- Turns a servo's position sensor with the output gear, but keeps the gear's side load off it.
- Sensor shaft, on the common axis: 3.0 mm round with two flats 2.0 mm apart. It needs 2 mN m at most.
- Output gear: a pocket with two parallel flats 5.16 mm apart, at right angles to the shaft's flats. Its round ends measure 8.45 mm across, and 1.8 mm of height is free between its roof and a ring that closes it.
- The two axes may lie up to 0.2 mm apart in any direction, and they shift whenever the rod pulls.
- Any free turning shows as an error in the servo's neutral, so there should be none.
- Up to 190° of travel, reversing constantly, -10 to 60 °C.
- 200,000 a year, put in by hand.

Two sets of flats at right angles suggest an Oldham coupling: a plate that slides along one pair on the shaft and along the other in the gear. Free play is the danger. A gap of only 0.05 mm over the shaft's 2.2 mm long flats would be 1.3° of error.

So both sides are drawn tight. The slot is 1.99 mm wide on the 2.0 mm flats and 3.4 mm long, which leaves 0.2 mm of slide each way. Four prongs with round tips measure 5.2 mm across, so the pocket bends each by 0.02 mm. The sensor's torque changes that force by only 2 / (4 × 2.8) = 0.18 N a prong; I estimate a preload of several newtons, to be tested.

Drawing them tight isn't enough, because moulded sizes commonly scatter by 0.03 mm either way. A slot of 2.02 mm would leave 0.02 mm, or 0.5°, of free turning. So I have both fits finished at the mould's trial. Steel can only come off there, so the mould starts loose: the slot's core 0.03 mm thicker than the drawn slot needs, and the prongs' cavity 0.03 mm narrower across. The core is then ground down and the cavity opened in steps of 0.01 mm, until no plate from a full run turns freely on the thinnest shafts or in the widest pockets at 60 °C, where the slot is widest. One step more then gives even the loosest plate some squeeze. Stopping there keeps the squeeze light, and the sizes reached go into the drawing. On the thickest shafts and in the narrowest pockets the plate must still slide easily, or it would pass side load to the sensor; that is to be tested too.

Acetal slides well. Held bent, it loses about half its force over the years. The loosest plate has only the last step's squeeze, 0.01 / 2 = 0.005 mm a prong. That is a quarter of the drawn 0.02 mm, so I estimate about 1 N, and half of that is still more than 0.18 N. The plate is 1.6 mm thick, with 0.8 mm walls. Slot and outline are moulded in one half of the mould. It is alike both ways up, and chamfers of 0.3 mm lead the shaft in.

The model, in CadQuery:

```python
"""Drive plate. An Oldham coupling without play, alike both ways up. Its closed slot drives both flats of the potentiometer's shaft and slides along them;
its four prongs press on the flats of the output gear's pocket and slide at right angles to that."""

import cadquery as cq

LEAD_IN = 0.3
PLATE_W, PLATE_T, PLATE_WALL, PLATE_FLOAT = 5.0, 1.6, 0.8, 0.2
PRONG_REACH, PRONG_TIP_R = 2.8, 0.5
PLATE_GRIP = 0.01  # the mould starts looser here and at the prongs, and is ground to a tight fit at its trial
POT_SHAFT_D = 3.0
POT_FLATS = 2.0

prong_pitch = PLATE_W - PLATE_WALL
prongs = cq.Workplane("XY").rarray(2 * PRONG_REACH, prong_pitch, 1, 2).rect(2 * PRONG_REACH, PLATE_WALL).extrude(PLATE_T)
tips = cq.Workplane("XY").rarray(2 * PRONG_REACH, prong_pitch, 2, 2).circle(PRONG_TIP_R).extrude(PLATE_T)
slot = (
    cq.Workplane("XY")
    .rect(POT_FLATS - PLATE_GRIP, POT_SHAFT_D + 2 * PLATE_FLOAT)
    .extrude(PLATE_T)
    .edges("|Z")
    .fillet(0.35)
)

plate = (
    cq.Workplane("XY")
    .rect(POT_FLATS + 2 * PLATE_WALL, PLATE_W)
    .extrude(PLATE_T)
    .union(prongs)
    .edges("|Z")
    .filter(lambda corner: abs(corner.Center().x) < PRONG_REACH - PRONG_TIP_R)
    .fillet(LEAD_IN)
    .union(tips)
    .cut(slot)
    .faces("|Z")
    .edges()
    .filter(lambda edge: abs(edge.Center().x) < POT_FLATS / 2 and abs(edge.Center().y) < prong_pitch / 2)
    .chamfer(LEAD_IN)
)

result = plate
```
